When a motor overheats, this lever carries one end of a spring across a dead centre, which snaps the relay's contacts over. Its pivot is a 1.2 mm pin and the origin; x is to the right, z up, and y runs back from the outside of the relay's cover. The pin leaves room for a hub from y = 4.3 to 7.8. A spring hook pulls with 2.5 N, almost straight down, from (7.8, 13.7) toward (5.5, -3), at y = 9.9, and that point must swing 2.3 mm left to reach dead centre. The lever carries a bimetal strip 0.6 mm thick and 6.8 mm wide, upright at x = 9.4 from z = -14.3 to 19.7, with a 2.9 x 1 mm slot at z = 18.3, from y = 7.4 to 10.3. The strip spans y = 4.5 to 11.3, but below z = -7.3 its front edge tapers back to y = 8.5 at the end, clear of a live pin. A pusher presses the strip to the right at z = -9.5. At rest the strip's own right face must lie on a fixed stop, 1.5 mm wide from y = 4.8 to 6.3, above z = 18.3. The strip must stay free to bend below z = 17.3. Air reaches 60 °C; 200,000 a year.

The spring turns the lever with about 14.6 N mm, so the pusher needs 14.6 / 9.5 = 1.5 N. That is light, but any slip between lever and strip would shift the trip point. I therefore mould the lever over the strip's top end. PBT-GF30 V0 flows through the slot and keys the two together, and it takes up little moisture, so the setting stays put.

The head grips only the top 2.4 mm of the strip, which leaves about 27 mm free to bend between head and pusher. On the right, part of the head is cut away to bare the metal. The stop then touches the strip itself and not a moulded face with its own tolerance.

A web 2.9 mm thick joins the head to a 4.2 mm hub with a 1.28 mm bore. The spring hangs on a 1.6 mm peg. Its hook rocks on a ridge in a notch, so it cannot wander along the peg; a mould slide forms the notch.

The part in OpenSCAD (millimetres):

```openscad
// Release lever.

$fn = 96;
eps = 0.01;

LEVER_AT = [-7, 72];
ANCHOR = [0.8, 85.7];
LEVER_Y = [4.5, 7.7];
TOGGLE_Y = 9.9;
PEG_R = 0.8;
PIVOT_D = 1.2;
COMP_X = 2.4;
COMP_T = 0.6;
COMP_Y = [4.5, 11.3];
COMP_TIP = 57.7;
COMP_ROOT = 89.3;
COMP_TOP = 91.7;
HEAD_X = [COMP_X - 1.2, COMP_X + 1.2];
HEAD_Y = [4.8, 11.1];
HEAD_TOP = 92.6;
REST_Y = [4.8, 6.3];

x = LEVER_AT[0];
z = LEVER_AT[1];
left = HEAD_X[0];
right = HEAD_X[1];

COMP_OUTLINE = [[COMP_Y[0] + 4, COMP_TIP, 0.4], [COMP_Y[1], COMP_TIP, 0.4], [COMP_Y[1], COMP_TOP, 0.4],
                [COMP_Y[0], COMP_TOP, 0.4], [COMP_Y[0], COMP_TIP + 7, 0.4]];  // its lower end tapers away from a live pin in front
COMP_KEY = [[HEAD_Y[1] - 3.2, COMP_ROOT + 1], [HEAD_Y[1] - 1.3, COMP_ROOT + 1], 1];

function xy(c) = [c[0], c[1]];
function unit(v) = v / norm(v);

// The arc that rounds corner p between its neighbours.
function rounded(before, p, after, r, steps = 24) =
    let (a = unit(before - p), b = unit(after - p),
         half = acos(a * b) / 2,
         centre = p + unit(a + b) * r / sin(half),
         from = p + a * r / tan(half) - centre,
         start = atan2(from[1], from[0]),
         sweep = (180 - 2 * half) * sign(cross(-a, b)))
    [for (i = [0 : steps]) centre + r * [cos(start + sweep * i / steps), sin(start + sweep * i / steps)]];

// A closed outline; a third number is that corner's radius.
module poly(corners) {
    n = len(corners);
    polygon([for (i = [0 : n - 1])
        let (c = corners[i])
        each len(c) == 3
            ? rounded(xy(corners[(i + n - 1) % n]), xy(c), xy(corners[(i + 1) % n]), c[2])
            : [c]]);
}

module rect(u0, u1, v0, v1) {
    translate([u0, v0]) square([u1 - u0, v1 - v0]);
}

// A bar with round ends between two centres.
module arm(a, b, width) {
    hull() {
        translate(a) circle(d = width);
        translate(b) circle(d = width);
    }
}

// Extrudes an outline, given in y and z, along x.
module pad_x(start, end) {
    translate([start, 0, 0]) rotate([90, 0, 90]) linear_extrude(end - start) children();
}

// Extrudes an outline, given in x and z, along y.
module pad_y(start, end) {
    translate([0, end, 0]) rotate([90, 0, 0]) linear_extrude(end - start) children();
}

module about_pivot() {
    translate(-LEVER_AT) children();
}

// A peg along y, notched above; a spring's hook rocks on the notch's ridge at y = middle.
module spring_peg(root, middle, place) {
    difference() {
        pad_y(root, middle + 1.3) translate(place) circle(PEG_R);
        pad_y(middle - 0.5, middle + 0.5) translate(place)
            poly([[-1, -0.55], [0, 0.4, 0.3], [1, -0.55], [1, 1], [-1, 1]]);
    }
}

module compensator() {
    at = COMP_X - LEVER_AT[0];
    difference() {
        pad_x(at - COMP_T / 2, at + COMP_T / 2) translate([0, -z]) poly(COMP_OUTLINE);
        pad_x(at - COMP_T, at + COMP_T) translate([0, -z]) arm(COMP_KEY[0], COMP_KEY[1], COMP_KEY[2]);
    }
}

module web() {
    poly([[x - 1.9, z + 0.7], [x + 1.8, z - 0.9], [left, ANCHOR[1] - 1.2, 3],
          [left, HEAD_TOP], [left - 3.4, HEAD_TOP, 0.5]]);
}

module head() {
    poly([[left, COMP_ROOT], [right, COMP_ROOT, 0.4], [right, HEAD_TOP, 1.5], [left, HEAD_TOP]]);
}

difference() {
    union() {
        pad_y(LEVER_Y[0], LEVER_Y[1]) circle(d = 4.2);
        pad_y(HEAD_Y[0], LEVER_Y[1]) about_pivot() {
            web();
            head();
        }
        pad_y(HEAD_Y[0], HEAD_Y[1]) about_pivot() head();
        spring_peg(LEVER_Y[1], TOGGLE_Y, ANCHOR - LEVER_AT);
        // roots the peg in the web
        pad_y(LEVER_Y[1] - eps, LEVER_Y[1] + eps) about_pivot() intersection() {
            web();
            translate(ANCHOR) circle(PEG_R);
        }
    }
    // bares the strip for its rest
    pad_y(REST_Y[0] - eps, REST_Y[1] + 0.8) about_pivot()
        rect(COMP_X, right + eps, COMP_ROOT - eps, HEAD_TOP + eps);
    // open above the peg's notch
    pad_y(TOGGLE_Y - 0.5, HEAD_Y[1] + eps) about_pivot()
        rect(left - eps, ANCHOR[0] + PEG_R, COMP_ROOT - eps, HEAD_TOP + eps);
    pad_y(LEVER_Y[0] - eps, LEVER_Y[1] + eps) circle(d = PIVOT_D + 0.08);
    compensator();  // keyed through the compensator's slot
}
```
